Radio noise must not leak through the long side seams of an optical module's two-part metal housing, where the shells are screwed together only at points 45.7 mm apart. Each seam has a straight rebate 0.6 mm deep and 40.8 mm long, with 1.05 mm between its outer wall and the circuit board's edge, and the other shell closes flat over it; the part that fills it must touch both nickel-plated shells along its whole length, from 0 to 70 °C, without holding them apart. Two go into each module, laid in by hand before their shell is turned over and closed onto the other, which holds the board; that makes 200,000 a year.

Two plated castings touch only at their high spots, so the seam needs something that conducts and gives. I choose a round silicone cord filled with nickel and graphite. It is bought by the metre and cut to length, with no tool of its own. A narrow sticky strip along one side, not drawn, holds it to the rebate's outer wall while the shell is turned over, and leaves its top and bottom bare to conduct.

At 0.8 mm in diameter it is squeezed to 0.6 mm, or by 25%, when the shells close. Its section of 0.50 mm² goes into a space of 0.63 mm², so the rubber has room to spread and the shells still seat metal to metal.

The length is 40.5 mm, which leaves 0.15 mm at each end for the cut.

CAD program (FreeCAD, mm):

```python
"""EMI gasket."""

import FreeCAD as App
import Part
from FreeCAD import Vector

GASKET_D = 0.8
GASKET_LENGTH = 40.5

result = Part.makeCylinder(GASKET_D / 2, GASKET_LENGTH, Vector(0, 0, 0), Vector(0, 1, 0))
Part.show(result)
```
